- Half of a sliding gear pair in a lathe's headstock; it also carries the other half.
- Shaft: 25 mm, with a long 8 mm key standing 3 mm proud. The pair slides 15 mm each way from neutral.
- Mate: 40 teeth, module 2, 14 mm wide, 86 mm between centres.
- Carried ring gear: 36 teeth, module 2, 14 mm wide, bore 40 mm. Its left face lies 22 mm to the left of this gear's left face.
- Shift fork: a plate 5 mm thick, with a slot 46 mm wide, between the two gears.
- Torque: 32 N m at a hard start through this gear, less through the ring.
- Up to 1,430 rpm in splash oil; shifted at rest.
- 300 a year.

At 86 mm between centres a 40-tooth mate calls for 46 teeth. They are 14 mm wide to match it. A hard start puts 32 / 0.046 = 700 N on them, or about 60 MPa in bending, which is light for C45.

Square ends would butt against the mate's teeth when the pair is shifted. So the right ends, which enter the mate, are rounded: each slopes at 45 degrees from both flanks, 2 mm back at the tooth's foot, to a crest of 0.5 mm radius. A crest can still stand on a square tooth, so the mate's designer is asked to round its left ends in the same way. With 2 mm off each gear, 10 mm mesh at full section and take about 84 MPa, which is still light.

The pair can't be hobbed in one piece. A 60 mm hob cutting 4.5 mm deep runs on for 16 mm, and only 8 mm lie between the two gears. So this piece has a 40.05 mm spigot, 14 mm long, onto which the ring gear is pressed. A square end would scrape the ring's bore, so a chamfer 1 mm long at 15 degrees, 39.5 mm across at its tip, leads the ring on. The other 13 mm grip it.

The 8 mm between them is the fork's groove, 5.4 mm wide and 44 mm across at its floor, and a collar 2.6 mm thick and 62 mm across. The fork has 0.4 mm of end play and 1 mm each side. The keyway leaves 3.8 mm of wall under the ring.

It is turned, broached and hobbed, its tooth ends are rounded, and it is then induction hardened and ground.

CAD program (build123d, mm):

```python
"""Lay gear 46."""

import math
from build123d import *

PLANES = {"X": Plane.YZ, "Y": Plane.XZ, "Z": Plane.XY}
ORIGIN = (0, 0)


def polar(r, angle, centre=(0, 0)):
    return centre[0] + r * math.cos(math.radians(angle)), centre[1] + r * math.sin(math.radians(angle))


def bearing_of(a, b):
    """The angle at which b lies, seen from a."""
    return math.degrees(math.atan2(b[1] - a[1], b[0] - a[0]))


def meshing(phase, count, at, other_count, other_at):
    """The angle at which a gear has a tooth, when its mate has one at phase."""
    line = bearing_of(at, other_at)
    return line + 180 + (180 + (line - phase) * count) / other_count


HUB_PRESS = 0.05
KEYS = {16: (5, 5, 3), 19: (6, 6, 3.5), 20: (6, 6, 3.5), 24: (8, 7, 4), 25: (8, 7, 4), 72: (12, 8, 5)}  # DIN 6885: width, height, depth in the shaft
KEY_PLAY, KEY_TOP = 0.04, 0.2
HEAD_M = 2
SPEED_B = 14
FORK_GAP = 5.4
COLLAR_T = 2.6
SPEED_PAIRS = {21: 65, 30: 56, 40: 46, 50: 36}  # teeth on the driving shaft: teeth on this one
HIGH_PAIR = (68, 48)
LAY = polar(HEAD_M * sum(HIGH_PAIR) / 2, -5)
INPUT = polar(HEAD_M * (21 + SPEED_PAIRS[21]) / 2, -95, LAY)


def rect(u0, u1, v0, v1, r=0):
    return [(u0, v0, r), (u1, v0, r), (u1, v1, r), (u0, v1, r)]


def disc(d, at=ORIGIN):
    return Face(Wire.make_circle(d / 2, Plane((*at, 0))))


def bordered(*edges):
    """A face inside lines (two points each) and arcs (three)."""
    return Face(Wire([Edge.make_line(*e) if len(e) == 2 else Edge.make_three_point_arc(*e) for e in edges if math.dist(e[0], e[-1]) > 1e-6]))


def face_of(outline):
    if isinstance(outline, Face):
        return outline
    corners = []
    for before, point, after in zip(outline[-1:] + outline[:-1], outline, outline[1:] + outline[:1]):
        here, r = Vector(*point[:2]), sum(point[2:])
        a, b = (Vector(*before[:2]) - here).normalized(), (Vector(*after[:2]) - here).normalized()
        half = math.radians(a.get_angle(b)) / 2
        arc = [a * (r / math.tan(half)), (a + b).normalized() * (r / math.sin(half) - r), b * (r / math.tan(half))] if r else [Vector()]
        corners.append([tuple(here + v)[:2] for v in arc])
    return bordered(*[edge for this, then in zip(corners, corners[1:] + corners[:1]) for edge in (this, (this[-1], then[0]))])


def prism(axis, outline, a, b, mode=Mode.ADD, at=(ORIGIN,)):
    """Extrudes an outline, or copies of it, from a to b along an axis."""
    plane, sense = PLANES[axis], -1 if axis == "Y" else 1
    with BuildSketch(plane.offset(sense * a)) as sketch:
        with Locations(*at):
            add(face_of(outline))
    extrude(sketch.sketch, amount=abs(b - a), dir=plane.z_dir * math.copysign(1, sense * (b - a)), mode=mode)


def cut(axis, outline, a, b, at=(ORIGIN,)):
    prism(axis, outline, a, b, Mode.SUBTRACT, at)


def holes(axis, d, points, a, b):
    cut(axis, disc(d), a, b, points)


def turned(*profile, mode=Mode.ADD):
    """Revolves a closed profile of (diameter, z) about z."""
    with BuildSketch(Plane.XZ) as sketch:
        add(face_of([(d / 2, *rest) for d, *rest in profile]))
    revolve(sketch.sketch, Axis.Z, mode=mode)


def stepped(start, *steps, bore=0, edge=0.5):
    """A turned piece of steps (diameter, up to z), chamfered at both ends unless edge is 0."""
    starts = [start] + [z for _, z in steps]
    points = [point for (d, z), z0 in zip(steps, starts) for point in ((d, z0), (d, z))]
    (d0, _), (d1, end) = steps[0], steps[-1]
    if edge:
        points = [(d0 - 2 * edge, start), (d0, start + edge), *points[1:-1], (d1, end - edge), (d1 - 2 * edge, end)]
    turned((bore, start), *points, (bore, end))


def keyway(d, a, b):
    width, height, depth = KEYS[d]
    cut("Z", rect(0, d / 2 + height - depth + KEY_TOP, -(width + KEY_PLAY) / 2, (width + KEY_PLAY) / 2), a, b)


def toothed(module, count, phase=0, shift=0):
    """A disc with 20 degree involute teeth, one of which stands at the angle phase."""
    pitch, angle = module * count / 2, math.radians(20)
    base, root, tip = pitch * math.cos(angle), pitch + (shift - 1.25) * module, pitch + (shift + 1) * module
    involute = lambda r: math.tan(math.acos(base / r)) - math.acos(base / r)
    thick = module * (math.pi / 2 + 2 * shift * math.tan(angle) - 0.05)
    half = lambda r: math.degrees(thick / pitch / 2 + involute(pitch) - involute(max(r, base)))
    foot, edges = base if base > root + 0.1 * module else root, []
    for k in range(count):
        middle = phase + 360 * k / count
        up, down = [[polar(r, middle + side * half(r)) for r in (root, foot, (foot + tip) / 2, tip)] for side in (-1, 1)]
        edges += [up[:2], up[1:], (up[3], polar(tip, middle), down[3]), down[:0:-1], down[1::-1], (down[0], polar(root, middle + 360 / count - half(root)))]
    return bordered(*edges)


def teeth(module, count, a, b, phase=0, shift=0):
    prism("Z", toothed(module, count, phase, shift), a, b)


def gear(module, count, width, bore, phase=0, hub=None, keyed=False, shift=0, pin=None):
    """A spur gear from z = 0. hub: its start and steps; pin: the height of a cross pin."""
    with BuildPart() as piece:
        teeth(module, count, 0, width, phase, shift)
        if hub:
            stepped(*hub, edge=0)
        holes("Z", bore, [ORIGIN], -120, 120)
        if keyed:
            keyway(bore, -120, 120)
        if pin:
            holes("X", 4, [(0, pin)], -30, 30)
    return piece.part


def lay_gear(mate, carrier):
    """Each sliding pair is a ring gear pressed on the hub of its carrier."""
    phase = meshing(0, mate, INPUT, SPEED_PAIRS[mate], LAY)
    if carrier:
        count, start, spigot = SPEED_PAIRS[mate], -SPEED_B - COLLAR_T - FORK_GAP, 40 + HUB_PRESS
        with BuildPart() as rounding:  # what is cut off a tooth's right end, from its foot outward
            prism("X", [(-2.5, SPEED_B - 2.5), (0, SPEED_B, 0.5), (2.5, SPEED_B - 2.5), (2.5, SPEED_B + 1), (-2.5, SPEED_B + 1)], HEAD_M * (count / 2 - 1.25), HEAD_M * (count / 2 + 2))
        with BuildPart() as piece:
            add(gear(HEAD_M, count, SPEED_B, 25, phase, (start, (spigot, -COLLAR_T - FORK_GAP), (62, -FORK_GAP), (44, 0)), True))
            turned((spigot - 2 * math.tan(math.radians(15)), start), (spigot, start), (spigot, start + 1), mode=Mode.SUBTRACT)  # leads the ring on
            for k in range(count):
                add(Rot(0, 0, phase + 360 * k / count) * rounding.part, mode=Mode.SUBTRACT)
        return piece.part
    return gear(HEAD_M, SPEED_PAIRS[mate], SPEED_B, 40, phase)


result = lay_gear(40, True)
```
